We need a heated well under the removable tube block of a nitrogen evaporator. Dimensions are in mm from the centre of its underside.

The aluminium block, 105 × 83 × 45 and 0.8 kg, stands loose with its base 10 up; its lower edges have 2 mm chamfers. Up to 40 ml of water or solvent spilled round it must never reach the mains parts below. The rim lies 53 up and carries a silicone seal. A skirt, 110 × 88 outside and 2 thick, dips 5.3 inside the rim. Insulation leaves a space of 120.6 × 98.6.

Fixings from below:
- 150 W heater, 66 × 30: M3 at (±28, 0)
- cut-out: M3 at (−24, 25), (0, 25)
- sensor with a 6 mm tip: M4 at (−15, −25)
- earth: M4 at (24, 25)
- supports: M4 at (±46, ±35)

The block must reach 120 °C within 30 minutes. Yearly quantity is 1,000.

Spills and mains parts are kept apart by a well with no opening in its floor or walls. It is gravity die-cast in aluminium A356, which gives floor and walls in one piece without joints to leak and spreads the heater's output under the block.

Round the block the well holds (111.5 × 89.5 − 105 × 83) × 43 = 54 ml, less about 4 ml for the skirt, against the 40 ml asked. Well and block weigh about 1.3 kg, so 100 K takes 1.3 × 900 × 100 / 150 = 780 s, or 13 minutes before losses.

- The floor is 10 mm thick at the seat. Threads 7.1 mm deep stay blind, with at least 1 mm of metal above the drill points.
- The 101 × 79 mm seat matches the flat inside the block's chamfers. It stands 1 mm above the gutter, so it can be milled flat without touching the corner fillets.
- Walls are 3.5 mm, with 2° of draft inside and out.

The casting stays bare for its earth contact.

CAD program (build123d, mm):

```python
"""Heater plate."""

import math
from build123d import *

BLOCK = (105, 83, 45)
BLOCK_CHAMFER = 2
PLATE, PLATE_T, PLATE_THREAD = (120, 98, 53), 10, 7.1  # over its rim; round the block it holds a spill of 50 ml
PLATE_WALL, PLATE_R, CAST_DRAFT, GUTTER = 3.5, 8, 2, 1
BLOCK_SEAT = (BLOCK[0] - 2 * BLOCK_CHAMFER, BLOCK[1] - 2 * BLOCK_CHAMFER)
SPACERS = [(x, y) for x in (-46, 46) for y in (-35, 35)]
HEATER_SCREWS = [(-28, 0), (28, 0)]
CUTOUT_AT, SENSOR_AT, PLATE_EARTH = (-12, 25), (-15, -25), (24, 25)
CUTOUT_SCREWS = [(CUTOUT_AT[0] + x, CUTOUT_AT[1]) for x in (-12, 12)]
PITCHES = {3: 0.5, 4: 0.7, 5: 0.8, 6: 1}
BELOW = (Align.CENTER, Align.CENTER, Align.MAX)
CUT, FLIP = Mode.SUBTRACT, Rot(180, 0, 0)


def tan(degrees):
    return math.tan(math.radians(degrees))


def drilled(d, depth, point=True):
    """A hole down from the current places, ending in a 140 degree point."""
    Cylinder(d / 2, depth, align=BELOW, mode=CUT)
    if point:
        with Locations((0, 0, -depth)):
            Cone(0, d / 2, d / 2 * tan(20), align=BELOW, mode=CUT)


def tapped(d, depth, pitch=None):
    pitch = pitch or PITCHES[d]
    drilled(d, depth, point=False)
    drilled(d - pitch, depth + 1.7 * pitch)


def plate_casting(stock=0):
    """A closed well: the block's seat, a gutter and walls all round, which keep spills from the mains parts below."""
    x, y, high = PLATE
    floor = PLATE_T - GUTTER
    with BuildPart() as casting:
        with BuildSketch(Plane.XY.offset(high)):
            RectangleRounded(x, y, PLATE_R)
        extrude(amount=-high - stock, taper=CAST_DRAFT)
        with BuildSketch(Plane.XY.offset(high)):
            RectangleRounded(x - 2 * PLATE_WALL, y - 2 * PLATE_WALL, PLATE_R - PLATE_WALL)
        extrude(amount=floor - high, taper=CAST_DRAFT, mode=CUT)
        fillet(casting.edges().group_by(Axis.Z)[1], 2)
        with BuildSketch(Plane.XY.offset(floor)):
            RectangleRounded(*BLOCK_SEAT, 5)
        extrude(amount=GUTTER + stock)
    return casting.part


with BuildPart() as plate:
    add(plate_casting())
    for d, places in ((4, [*SPACERS, SENSOR_AT, PLATE_EARTH]), (3, HEATER_SCREWS + CUTOUT_SCREWS)):
        with Locations(*places), Locations(FLIP):
            tapped(d, PLATE_THREAD)

result = plate.part
```
